- Holds a drone's arm tube (40 mm outside, 36 inside, cables within, drilled 4.2 across through both sides at x 35) on a hinge that folds 90° down.
- Datum: centre of the body bracket's end face, 48 wide and 54 high; x outward, z up. The face's lower edge is rounded, radius 6.5.
- Pivot: 5 mm screw across at x -6, z -21, in two 5 x 7 bushes with 1 mm flanges, inside a 31 mm slot.
- Rotor: 140 N up at x 503.
- Latch: two noses, radius 3.5, at x 11.1, z 35.4, between 5.2 and 11.5 either side of centre. They press inward on a steel strike (23 x 10.6 x 0.8) over a rubber pad 4 thick, squeezed 0.8. 200 N shut, about 410 passing centre. They must not lift out.
- A 10 mm wide link arches over x -1.5 to 10.5; its underside is a half-round whose crown is at z 44.
- The latch lever rests at z 23, x 32 to 40.
- Wet, dusty; 1,800 a year.

Thrust turns the arm up about a low pivot, so a broad flange against the bracket can be the stop. At 140 x 0.509 = 71 N m, its top edge, 48 mm above the pivot, bears about 1.5 kN. I mill flange, knuckle and barrel from one block of 6061-T6, so no joint lies in that path.

The flange is 8 mm thick. The knuckle is 28.8 mm wide and leaves 0.2 mm in the slot with both bush flanges.

The tube sits 58 mm deep in a 40.05 mm bore. A slit underneath and two M3 pinch screws grip it; two M4 cross screws stop it turning. A 28 mm hole in the floor passes the cables.

Above, a lug holds pad and strike in a groove. Behind the groove 3.6 mm remains: 410 N at 5.5 mm gives about 45 MPa. Two lips reach 2.4 mm over the noses, so they cannot lift out, and leave 11.4 mm between them for the link.

The part in CadQuery (millimetres):

```python
"""Arm sleeve."""

import cadquery as cq

CLEAR = {3: 3.4, 4: 4.5, 6: 6.6, 12: 12.2}  # clearance holes, ISO 273, medium, but 12 is for a panel socket; only M3 is used here
BODY_H = 54  # height of the bracket's end face, and of the flange
BRACKET_W = 48
PIVOT_X, PIVOT_Z, KNUCKLE_R, KNUCKLE_W, BUSH_D = -6, -21, 6, 28.8, 7
LEVER_X = 19.5
LATCH_W = 23
FLANGE_T, LUG_TOP, SLEEVE_D, SLEEVE_L, SLEEVE_FLOOR, SLEEVE_WAY = 8, 41.5, 46, 62, 4, 28
PINCH_XS, PINCH_Z, PINCH_SEAT, SLIT_W, SLIT_SAW_D, SLIT_SAW_AT = (26, 55), -27, 5, 1.5, 40, (30, -38)
CROSS_X, CROSS_SEAT = 35, 22.6  # the cross screws' tips pin the tube against turning; the pinch screws clamp it
NOSE_X = -8.4
NOSE_R = 3.5
LIP_X, LIP_GAP = 10, 11.4  # the lug's two lips hook over the noses, so that a thumb cannot prise the link up
STRIKE_Z = 34
STRIKE_T = 0.8
LUG_GROOVE_W = 11
LATCH_PAD_T, LATCH_SQUEEZE = 4, 0.8  # about 200 N once the pins' play is taken up, against 160 N from the heaviest arm
STRIKE_X = LEVER_X + NOSE_X - NOSE_R - STRIKE_T
LUG_GROOVE_X = STRIKE_X - LATCH_PAD_T + LATCH_SQUEEZE
TUBE_D = 40

y, z, r = BRACKET_W / 2, BODY_H / 2, SLEEVE_D / 2

keel = (
    cq.Workplane("YZ", origin=(FLANGE_T, 0, 0))
    .center(0, PINCH_Z + 4)
    .rect(14, 16)
    .extrude(SLEEVE_L - FLANGE_T)
)
sleeve = (
    cq.Workplane("YZ", origin=(FLANGE_T, 0, 0))
    .circle(r)
    .extrude(SLEEVE_L - FLANGE_T)
    .union(keel)
    .edges(cq.selectors.BoxSelector((FLANGE_T, -8, -r), (SLEEVE_L, 8, -r / 2)))
    .fillet(9.5)
)

# the keel is cut away but for two pinch lugs
for x0, x1 in ((FLANGE_T, PINCH_XS[0] - 4.5), (PINCH_XS[0] + 4.5, PINCH_XS[1] - 4.5), (PINCH_XS[1] + 4.5, SLEEVE_L + 12)):
    gap = (
        cq.Workplane("XZ")
        .center((x0 + x1) / 2, (-40 - r - 0.5) / 2)
        .rect(x1 - x0, 40 - r - 0.5)
        .extrude(y, both=True)
        .edges("|Y and >Z")
        .fillet(3.3)
    )
    sleeve = sleeve.cut(gap)

# stop flange with the latch lug
lug = cq.Workplane("YZ").center(0, LUG_TOP / 2).rect(LATCH_W, LUG_TOP).extrude(FLANGE_T)
flange = (
    cq.Workplane("YZ")
    .rect(BRACKET_W, BODY_H)
    .extrude(FLANGE_T)
    .edges("|X")
    .fillet(2)
    .union(lug)
    .edges(cq.selectors.BoxSelector((0, -LATCH_W / 2 - 1, z - 1), (FLANGE_T, LATCH_W / 2 + 1, z + 1)))
    .fillet(5.5)
)

lip_y, lip_z = (LATCH_W + LIP_GAP) / 4, (LUG_TOP + STRIKE_Z) / 2
lips = (
    cq.Workplane("YZ")
    .pushPoints([(-lip_y, lip_z), (lip_y, lip_z)])
    .rect((LATCH_W - LIP_GAP) / 2, LUG_TOP - STRIKE_Z)
    .extrude(LIP_X)
)

# for the pad and its strike
groove = (
    cq.Workplane("YZ", origin=(LUG_GROOVE_X, 0, STRIKE_Z))
    .rect(BRACKET_W, LUG_GROOVE_W)
    .extrude(LIP_X)
)

knuckle = (
    cq.Workplane("XZ")
    .moveTo(0, -z)
    .lineTo(PIVOT_X, -z)
    .threePointArc((PIVOT_X - KNUCKLE_R, PIVOT_Z), (PIVOT_X, PIVOT_Z + KNUCKLE_R))
    .lineTo(0, PIVOT_Z + KNUCKLE_R)
    .close()
    .extrude(KNUCKLE_W / 2, both=True)
)
sleeve = sleeve.union(flange).union(lips).cut(groove).union(knuckle)

# cable way, tube bore and its lead-in
bore_r = (TUBE_D + 0.05) / 2
bore = (
    cq.Workplane("XY")
    .polyline([
        (0, 0),
        (0, SLEEVE_WAY / 2),
        (SLEEVE_FLOOR, SLEEVE_WAY / 2),
        (SLEEVE_FLOOR, bore_r),
        (SLEEVE_L - 0.5, bore_r),
        (SLEEVE_L, bore_r + 0.5),
        (SLEEVE_L, 0),
    ])
    .close()
    .revolve(360, (0, 0), (1, 0))
)
sleeve = sleeve.cut(bore)

sleeve = sleeve.cut(cq.Workplane("XZ", origin=(PIVOT_X, 0, PIVOT_Z)).circle(BUSH_D / 2).extrude(y, both=True))
sleeve = sleeve.cut(cq.Workplane("XZ", origin=(CROSS_X, 0, 0)).circle(4 / 2).extrude(y, both=True))
for side in (-1, 1):
    sleeve = sleeve.cut(cq.Workplane("XZ", origin=(CROSS_X, -side * CROSS_SEAT, 0)).circle(10 / 2).extrude(side * 2))

for x in PINCH_XS:
    pinch = cq.Workplane("XZ", origin=(x, 0, PINCH_Z))
    sleeve = (
        sleeve
        .cut(pinch.circle(3 / 2).extrude(-y))
        .cut(pinch.circle(CLEAR[3] / 2).extrude(y))
        .cut(pinch.workplane(offset=PINCH_SEAT).circle(6 / 2).extrude(y))
    )

slit = (
    cq.Workplane("XZ")
    .center(SLIT_SAW_AT[0] + SLEEVE_L / 2, SLIT_SAW_AT[1])
    .slot2D(SLEEVE_L + SLIT_SAW_D, SLIT_SAW_D)
    .extrude(SLIT_W / 2, both=True)
)

result = sleeve.cut(slit)
```
